Design the toothed disc that a gear shaper strokes and turns against soft steel blanks, under flood oil at up to 40 m/min, to cut right-hand external and left-hand internal gears of normal module 2.5, 15° pressure angle and 9° helix, with teeth 2.25 modules deep. Taking the spindle's axis and its 85 mm wide shoulder as datum, it centres on a plain 44.45 mm pilot without a key, is clamped with 30 kN by a 72 mm washer whose screw head brings the stack to 10 mm, may reach 28 mm from the shoulder, and follows a left-hand guide of 2008.248 mm lead. One tooth may take the full 3,000 N thrust; 12 mm of tooth length must be available for sharpening, the new cutter's edges must stand ahead of the screw head, accuracy is DIN 1829 class A, and 200 are needed a year.

The guide's lead, with this module and helix, gives 40 left-hand teeth. M2 high-speed steel should keep its edge at 40 m/min. At 200 a year it is turned from bar, hobbed and milled soft, then hardened and ground.

The flanks follow 11° and 7° around the 9° path, for 2° of relief each. Tips and roots fall at 7.4° to match, so sharpening leaves the tooth form correct. Each tooth has its own front face, square to the helix and tilted 5°, which gives both side edges the same wedge. The teeth allow 15 mm of sharpening.

A hub 86 mm across and 5 mm high meets the shoulder and lies below the roots, so the hob runs out. The 10 mm web is clamped by friction: 98 N·m against 24 N·m from cutting. An 80 mm counterbore, 15 mm deep, hides the screw head until 5 mm has been sharpened away.

CAD program (CadQuery, mm):

```python
"""Cutter, on the Z axis: the foremost tip corners lie at z = 0, and the hub meets the spindle's shoulder at z = 25."""

from math import atan, atan2, cos, hypot, pi, radians, sin, sqrt, tan
import cadquery as cq

MODULE = 2.5  # normal
TEETH = 40
PRESSURE_ANGLE = radians(15)
HELIX = radians(9)  # left hand, lead 2008.248
ADDENDUM = 1.25 * MODULE
TIP_R = 109 / 2  # at the cutting edge
ROOT_R = 95 / 2  # root cone at z = 0
ROOT_FILLET = 1.25
UNDERCUT = radians(1.5)  # the feet lean into the tooth, clear of the grinding wheel and of the work's tips
ROLLS = range(0, 31, 2)  # roll angles of the involute: from the base circle, where a resharpened cutter works, to beyond the tip
SIDES = (1, -1)  # downhill and uphill flank
SIDE_RELIEF = radians(2)
RAKE = radians(5)
TIP_LAND = 1.6  # length of the cutting edge across the tip
STEP_FILLET = 1.25  # wheel run-out at the foot of each sharpening step
HEIGHT = 25
BORE_R = 44.45 / 2  # standard 1 3/4 in gear shaper spindle, as on disc cutters to DIN 1825
BORE_CHAMFER = 0.8
WEB = 10
HUB_R = 86 / 2
HUB_HEIGHT = 5
HUB_CHAMFER = 0.5
HUB_FILLET = 1
BACK_FLAT_R = 96.5 / 2
BACK_CHAMFER = radians(45)
RECESS_R = 80 / 2  # houses the spindle's washer and screw
GROOVE_R = 2  # wheel run-out round the clamping face
GROOVE_DEPTH = 0.8
PITCH_R = MODULE * TEETH / cos(HELIX) / 2
PITCH_ANGLE = 2 * pi / TEETH
TRANSVERSE = atan(tan(PRESSURE_ANGLE) / cos(HELIX))  # pressure angle across the axis
BASE_R = PITCH_R * cos(TRANSVERSE)
GUIDE_TWIST = tan(HELIX) / PITCH_R  # turn of the ram for each mm of stroke
SHIFT = TIP_R - ADDENDUM - PITCH_R  # profile shift at the cutting edge
THICKNESS = (pi * MODULE / 2 + 2 * SHIFT * tan(PRESSURE_ANGLE)) / cos(HELIX)
BASE_ANGLE = THICKNESS / 2 / PITCH_R + tan(TRANSVERSE) - TRANSVERSE  # half a tooth on the base circle
TIP_SLOPE = tan(SIDE_RELIEF) / tan(PRESSURE_ANGLE)  # tip relief that keeps the form true after sharpening
RAKE_SLOPE = tan(RAKE) / cos(HELIX)
RISER_Y = ROOT_R * sin(PITCH_ANGLE / 2)  # each step ends in the middle of the next root
BACK_Z = HEIGHT - HUB_HEIGHT
FLOOR_Z = HEIGHT - WEB
GROOVE_Z = FLOOR_Z + GROOVE_DEPTH - GROOVE_R
CHAMFER_Z = (BACK_Z - (TIP_R - BACK_FLAT_R) * tan(BACK_CHAMFER)) / (1 - TIP_SLOPE * tan(BACK_CHAMFER))
CHAMFER_R = TIP_R - CHAMFER_Z * TIP_SLOPE


def rake_z(x, y):
    """Face of the first tooth: square to the helix, falling toward the axis, foremost at the uphill tip corner."""
    return (TIP_R - x) * RAKE_SLOPE + (y + TIP_LAND / 2) * tan(HELIX)


def flank(side, roll, z):
    """Point on a flank of the first gap, in the slice at z.
    Along the guide's helix the cutting edge sweeps a true involute; behind it each flank follows a helix of its own."""
    roll = radians(roll)
    r, angle = BASE_R * hypot(1, roll), side * (BASE_ANGLE - roll + atan(roll))
    edge_z = rake_z(r * cos(angle), r * sin(angle)) / (1 + r * GUIDE_TWIST * tan(HELIX))
    angle -= edge_z * GUIDE_TWIST + (z - edge_z) * tan(HELIX + side * SIDE_RELIEF) / PITCH_R
    angle += PITCH_ANGLE if side < 0 else 0  # the uphill flank belongs to the next tooth
    return r * cos(angle), r * sin(angle)


def foot(side, depth, z):
    """Point on the straight foot of a flank, at a depth under the base circle."""
    x, y = flank(side, 0, z)
    angle = atan2(y, x) + side * UNDERCUT
    return x - depth * cos(angle), y - depth * sin(angle)


def root_corner(side, z):
    """Where the foot meets the root cone."""
    return foot(side, BASE_R - ROOT_R + z * TIP_SLOPE, z)


def gap_section(z):
    """A slice through one gap: the further from the edge, the wider and deeper."""
    downhill, uphill = SIDES
    outward = [flank(downhill, roll, z) for roll in ROLLS]
    inward = [flank(uphill, roll, z) for roll in reversed(ROLLS)]
    outline = (
        cq.Workplane("XY", origin=(0, 0, z))
        .moveTo(*root_corner(downhill, z))
        .lineTo(*outward[0])
        .spline(outward)
        .lineTo(*inward[0])
        .spline(inward)
        .lineTo(*root_corner(uphill, z))
        .close()
    )
    face = cq.Face.makeFromWires(outline.val())
    root_corners = sorted(face.Vertices(), key=lambda v: v.X)[:2]
    return face.fillet2D(ROOT_FILLET, root_corners).outerWire()


# One helical, relieved tooth gap
gap = cq.Solid.makeLoft([gap_section(z) for z in (-0.5, BACK_Z / 2, BACK_Z + 0.5)])

# One sharpening step
x, y = RECESS_R - 1, -RISER_Y - 1
notch_outline = (
    cq.Workplane("YZ", origin=(x, 0, 0))
    .polyline([(y, rake_z(x, y)), (y, -1), (RISER_Y, -1), (RISER_Y, rake_z(x, RISER_Y))])
    .close()
)
notch = cq.Face.makeFromWires(notch_outline.val())
notch = notch.fillet2D(STEP_FILLET, [max(notch.Vertices(), key=lambda v: v.Z)])
step = cq.Solid.extrudeLinear(notch, cq.Vector(1, 0, -RAKE_SLOPE) * (TIP_R - x + 1))

cutter = (
    cq.Workplane("XZ")
    # Tip relief cone, back chamfer and hub
    .moveTo(RECESS_R, 0)
    .lineTo(TIP_R, 0)
    .lineTo(CHAMFER_R, CHAMFER_Z)
    .lineTo(BACK_FLAT_R, BACK_Z)
    .lineTo(HUB_R + HUB_FILLET, BACK_Z)
    .tangentArcPoint((HUB_R, BACK_Z + HUB_FILLET), relative=False)
    .lineTo(HUB_R, HEIGHT - HUB_CHAMFER)
    .lineTo(HUB_R - HUB_CHAMFER, HEIGHT)
    # Bore
    .lineTo(BORE_R + BORE_CHAMFER, HEIGHT)
    .lineTo(BORE_R, HEIGHT - BORE_CHAMFER)
    .lineTo(BORE_R, FLOOR_Z + BORE_CHAMFER)
    .lineTo(BORE_R + BORE_CHAMFER, FLOOR_Z)
    # Counterbore and its corner groove
    .lineTo(RECESS_R - GROOVE_R - sqrt(GROOVE_R**2 - (FLOOR_Z - GROOVE_Z) ** 2), FLOOR_Z)
    .threePointArc((RECESS_R - GROOVE_R, GROOVE_Z + GROOVE_R), (RECESS_R, GROOVE_Z))
    .close()
    .revolve(360, (0, 0, 0), (0, 1, 0))
)

teeth = cq.Workplane("XY").polarArray(0, 0, 360, TEETH)
cutter = cutter.cut(teeth.eachpoint(lambda loc: gap.moved(loc)))
cutter = cutter.cut(teeth.eachpoint(lambda loc: step.moved(loc)))

result = cutter
```
